This tube joins the nut of a small linear drive to its motor half and houses the limit switches; 900 a year. Distances are in mm from its front end.

- Front: the nut has an M10 x 0.5 thread reaching to 5.6, a shoulder against the end, and a set-screw groove at 3.0.
- Rear: a 9.96 spigot enters from 45.8 to 33.8, with set-screw grooves at 36.8 and 42.3. The two halves are turned to line up before locking.
- Inside: a 9.1 collar travels with the screw. Its rear face, at 25.5 when retracted, must be stopped 1.3 further back, with up to 260 N. A 6.5 drive sleeve turns behind 27.2.
- A board, 26 x 5 x 0.4 with corners rounded to 1.2, is centred at 18.9, its inner face 5.1 from the axis. Switches 3.4 wide hang from it into the collar's path. A 0.12 flat cable leads back from it, outside, under a film cover curved to 12.7 diameter.

Nut, stop and spigot must share one axis, so the tube is turned from 6061-T6, then milled on one side and anodised black.

It is 12.7 mm in diameter, to suit the cover, and 45.8 long. Behind the M10 x 0.5 thread the bore is 9.5 mm, 0.2 clear of the collar all round. At 26.8 it narrows to 7.2 mm. That shoulder is the rear stop, and the drive sleeve still turns freely inside it. The stop load goes straight along the tube to the nut's thread.

The last 12.5 mm are bored to 10.0 for the spigot. A plain slip fit with two M2 set screws lets the fitter turn the halves into line, which a thread would not.

On the side, a seat 26.2 x 5.2 mm takes the board, and a 3.8 mm slot lets the switches through. A flat, 0.3 mm deep, carries the cable to the rear end. A third M2 screw, at 3.0, locks the nut.

The part in build123d (millimetres):

```python
"""Front tube. Its front end is z = 0, and z runs to the rear; x points to the board.

BARREL_END, COLLAR_END, BOARD_MID, COUPLING_SCREWS and the names in _AT are counted from SHOULDER_T (0.7) ahead of the front end.
"""

from build123d import *

BREAK = 0.3  # broken edges
STROKE = 12.0
TUBE_D = 12.7
SHOULDER_T = 0.7
BAND_AT = 46.5
TUBE_L = BAND_AT - SHOULDER_T
NOSE_SCREW_AT = 3.7
FINE = 0.5
BARREL_THREAD = 10.0
BARREL_END = 6.3
OVERRUN = 1.3
COLLAR_AT = BARREL_END + STROKE + OVERRUN
COLLAR_L = 6.6
COLLAR_T = 1.2
COLLAR_END = COLLAR_AT + COLLAR_L
STOP_AT = COLLAR_END + OVERRUN
SWITCH_L = 4.2
SWITCH_WAY = 3.8
SWITCH_WAY_R = 1.0
PLUNGER_OUT = 2.2
PLUNGER_PRESSED = 0.5
SWITCH_BACK = PLUNGER_OUT - PLUNGER_PRESSED + SWITCH_L / 2
SWITCH_AT = (COLLAR_END - COLLAR_T - STROKE - SWITCH_BACK, COLLAR_END + SWITCH_BACK)  # middles of the cases: forward, reverse
TUBE_BORE = BARREL_THREAD - FINE
WEB_BORE = 7.2
SPIGOT_D = 10.0
SPIGOT_L = 12.0
SPIGOT_SEAT = SPIGOT_L + 0.5
COUPLING_SCREWS = (BAND_AT - 9.0, BAND_AT - 3.5)
FLAT_X = 6.05
BOARD_L, BOARD_W, BOARD_R, BOARD_PLAY = SWITCH_AT[1] - SWITCH_AT[0] + SWITCH_L + 1, 5.0, 1.2, 0.1
BOARD_MID = sum(SWITCH_AT) / 2
BOARD_X = 5.1  # the seat, on which the switches' side lies
DOWN = (Align.CENTER, Align.CENTER, Align.MAX)


def face_at(origin, outward):
    return Plane(origin=origin, z_dir=outward)


def drill(mouths, outward, d, depth):
    """Holes of one size, from their mouths on a face that looks outward."""
    with Locations(*[face_at(mouth, outward) for mouth in mouths]):
        Cylinder(d / 2, depth, align=DOWN, mode=Mode.SUBTRACT)


def half_section(points):
    """The half section of a turned piece, from (diameter, z) points."""
    with BuildSketch(Plane.XZ) as section:
        Polygon(*[(d / 2, z) for d, z in points], align=None)
    return section.sketch


def cable_flat(z0, z1):
    """The flat under the cover strip, on which the flat cable lies."""
    with Locations((FLAT_X, 0, z0)):
        Box(TUBE_D, TUBE_D, z1 - z0, align=(Align.MIN, Align.CENTER, Align.MIN), mode=Mode.SUBTRACT)


def side_plane(x, z):
    """A sketch plane that faces the cover strip, its x along the actuator."""
    return Plane(origin=(x, 0, z), x_dir=(0, 0, 1), z_dir=(1, 0, 0))


tapped, stop, seat = BARREL_END + 2 * FINE - SHOULDER_T, STOP_AT - SHOULDER_T, TUBE_L - SPIGOT_SEAT
with BuildPart() as tube:
    revolve(half_section([
        (BARREL_THREAD, BREAK), (BARREL_THREAD + 2 * BREAK, 0), (TUBE_D, 0), (TUBE_D, TUBE_L), (SPIGOT_D + 2 * BREAK, TUBE_L), (SPIGOT_D, TUBE_L - BREAK),
        (SPIGOT_D, seat), (WEB_BORE, seat), (WEB_BORE, stop), (TUBE_BORE, stop), (TUBE_BORE, tapped), (BARREL_THREAD, tapped)]), Axis.Z)
    cable_flat(BOARD_MID - SHOULDER_T, TUBE_L)
    with BuildSketch(side_plane(BOARD_X, BOARD_MID - SHOULDER_T)):  # seat of the switch board
        RectangleRounded(BOARD_L + 2 * BOARD_PLAY, BOARD_W + 2 * BOARD_PLAY, BOARD_R)
    extrude(amount=TUBE_D, mode=Mode.SUBTRACT)
    with BuildSketch(side_plane(0, BOARD_MID - SHOULDER_T)):  # way of the switches
        RectangleRounded(BOARD_L + 2 * BOARD_PLAY, SWITCH_WAY, SWITCH_WAY_R)
    extrude(amount=TUBE_D, mode=Mode.SUBTRACT)
    drill([(TUBE_D / 2, 0, NOSE_SCREW_AT - SHOULDER_T)], (1, 0, 0), 2, TUBE_D / 2)
    drill([(-TUBE_D / 2, 0, z - SHOULDER_T) for z in COUPLING_SCREWS], (-1, 0, 0), 2, TUBE_D / 2)

result = tube.part
```
